The forward-bending drive of a trunk trainer turns a welded steel lever through this hub. Distances are from the drive housing's face, plus outward.
- Shaft: spline of module 2.5 with 20 teeth from +14 to +42, and a 60 mm journal that ends at −7. An M16 screw with a 70 mm washer holds the hub on, and the hub presses on a bearing cone at −13.25.
- A shaft seal of 90 mm runs on the hub between −12 and 0.
- The lever's tube leaves radially, its axis at +31. The lever must come off for service.
- Two 14 mm stop pins reach through the hub into a groove in the housing, at a radius of 70. There the housing stands 2 mm proud of its face. Opposite the lever, each pin has three places: 9°, 25° and 41° to its side.
- Torque is 720 N m, and 1,400 N m in an emergency stop.

The spline and the seal's running surface call for a hard, tough steel, so I turn the hub from quenched and tempered 42CrMo4 and broach the teeth. That steel has only about 30 HRC, and the seal's lip wants at least 45 HRC and no turning marks, so the 90 mm band under the lip is induction-hardened and then plunge-ground to size. At 720 N m the flanks see 28.8 kN over 20 teeth of 28 × 4.5 mm, or 11 MPa.

That steel is a poor one to weld a lever to. I mill a flat 46 mm from the axis instead, with four M10 threads, and the lever bolts on there.

The drum is 162 mm across, which leaves 4 mm outside the pin holes. It is solid from +3 to +72, so each pin is guided over 69 mm. If the drive pushes against a stop, the pin carries 720 / 0.07 = 10.3 kN, and a short hole would let it tilt. The back face runs 1 mm off the housing and covers the groove.

A recess 72 mm wide and 28 deep hides the washer and the screw's head.

CAD program (build123d, mm):

```python
"""Lever hub."""

import math
from build123d import *

TAPER_BORE = 60
TAPER_T = 23.75
FRONT_SEAT = -37
M5 = 0.02
SEAL_D, SEAL_W = 90, 12  # DIN 3760 seal 90 x 110 x 12
SPLINE_MODULE = 2.5
SPLINE_TEETH = 20
SPLINE_FROM = 14
SPLINE_PLAY = 0.06
HUB_D = 162
HUB_BACK = 3
HUB_FACE = 72
HUB_FLOOR = 44
HUB_RECESS = 72
HUB_FLANGE_T = 32
HUB_CHORD = 46
FOOT_SCREWS = [(y, z) for y in (-36, 36) for z in (15, 57)]
STOP_SETTINGS = 3
FLEXION_STOP_R = 70
FLEXION_STOP_HOME = 9
FLEXION_STOP_STEP = 16
FLEXION_PIN_D = 14
DOWN = (Align.CENTER, Align.CENTER, Align.MAX)
X = Vector(1, 0, 0)
Z = Vector(0, 0, 1)
SIDES = (1, -1)
THREAD_PITCH = {3: 0.5, 4: 0.7, 5: 0.8, 6: 1, 8: 1.25, 10: 1.5, 12: 1.75, 16: 2}
TAP_DRILL = {3: 2.5, 4: 3.3, 5: 4.2, 6: 5, 8: 6.8, 10: 8.5, 12: 10.2, 16: 14}


def sin(angle):
    return math.sin(math.radians(angle))


def cos(angle):
    return math.cos(math.radians(angle))


def polar(radius, angle):
    return radius * cos(angle), radius * sin(angle)


def at(x, y, z, way=Z):
    """A place on a face; way points out of the face."""
    return Location(Plane((x, y, z), z_dir=way))


def on_face(points, z, way=Z):
    return [at(x, y, z, way) for x, y in points]


def drill(d, depth, places):
    with Locations(*places):
        Cylinder(d / 2, depth, align=DOWN, mode=Mode.SUBTRACT)


def tap_blind(d, depth, places):
    drill(d, depth, places)
    drill(TAP_DRILL[d], depth + 3 * THREAD_PITCH[d], places)


def block(x0, x1, y0, y1, z0, z1, mode=Mode.ADD):
    with Locations(((x0 + x1) / 2, (y0 + y1) / 2, (z0 + z1) / 2)):
        Box(abs(x1 - x0), abs(y1 - y0), abs(z1 - z0), mode=mode)


def chamfered(profile):
    """The corners of a turned profile (radius, z); a third number chamfers that corner."""
    points = []
    for before, corner, after in zip(profile[-1:] + profile[:-1], profile, profile[1:] + profile[:1]):
        here = Vector(corner[:2])
        points += [here + (Vector(other[:2]) - here).normalized() * corner[2] for other in (before, after)] if len(corner) > 2 else [here]
    return [(p.X, p.Y) for p in points]


def section(profile):
    with BuildSketch(Plane.XZ) as sketch:
        Polygon(*chamfered(profile), align=None)
    return sketch.sketch


def spline_points(root, tip, thicker):
    """The outline of the involute spline, 20 degrees, with a tooth on +X."""
    pitch_r = SPLINE_MODULE * SPLINE_TEETH / 2
    base_r = pitch_r * cos(20)
    involute = lambda r: math.tan(a := math.acos(min(base_r / r, 1))) - a
    half = lambda r: math.degrees((math.pi * SPLINE_MODULE / 2 + thicker) / (2 * pitch_r) + involute(pitch_r) - involute(r))
    flank = [root, base_r, pitch_r - 0.5, pitch_r + 1, tip]
    return [polar(r, 360 * k / SPLINE_TEETH + side * half(r)) for k in range(SPLINE_TEETH) for side in (-1, 1) for r in flank[::-side]]


FLEXION_HOLES = [polar(FLEXION_STOP_R, s * (FLEXION_STOP_HOME + k * FLEXION_STOP_STEP) + 180) for k in range(STOP_SETTINGS) for s in SIDES]
TAPER_JOURNAL = (TAPER_BORE + M5) / 2
SPLINE_TIP = SPLINE_MODULE * (SPLINE_TEETH / 2 + 1)
SPLINE_BORE = SPLINE_MODULE * (SPLINE_TEETH / 2 - 0.8)
OUTPUT_HUB, LEVER_DRUM = ([(HUB_RECESS / 2, HUB_FACE, 1), (HUB_D / 2, HUB_FACE, 2), (HUB_D / 2, back, 1), (SEAL_D / 2, back), (SEAL_D / 2, -SEAL_W, 1.5), (37, -SEAL_W), (37, FRONT_SEAT + TAPER_T),
                           (TAPER_JOURNAL + 0.02, FRONT_SEAT + TAPER_T, 1), (TAPER_JOURNAL + 0.02, SPLINE_FROM), (SPLINE_BORE, SPLINE_FROM), (SPLINE_BORE, HUB_FLOOR), (HUB_RECESS / 2, HUB_FLOOR)]
                          for back in (HUB_FACE - HUB_FLANGE_T, HUB_BACK))
HUB_SPLINE = spline_points(SPLINE_BORE - 0.3, SPLINE_TIP + 0.4, SPLINE_PLAY)


def splined_hub(profile):
    with BuildPart() as hub:
        revolve(section(profile), Axis.Z)
        with BuildSketch(Plane.XY.offset(SPLINE_FROM)):
            Polygon(*HUB_SPLINE, align=None)
        extrude(amount=HUB_FLOOR - SPLINE_FROM, mode=Mode.SUBTRACT)
    return hub.part


with BuildPart() as hub:
    add(splined_hub(LEVER_DRUM))
    block(HUB_CHORD, HUB_D, -HUB_D, HUB_D, 0, HUB_FACE, Mode.SUBTRACT)
    tap_blind(10, 18, [at(HUB_CHORD, y, z, X) for y, z in FOOT_SCREWS])
    drill(FLEXION_PIN_D, HUB_FACE - HUB_BACK, on_face(FLEXION_HOLES, HUB_FACE))

result = hub.part
```
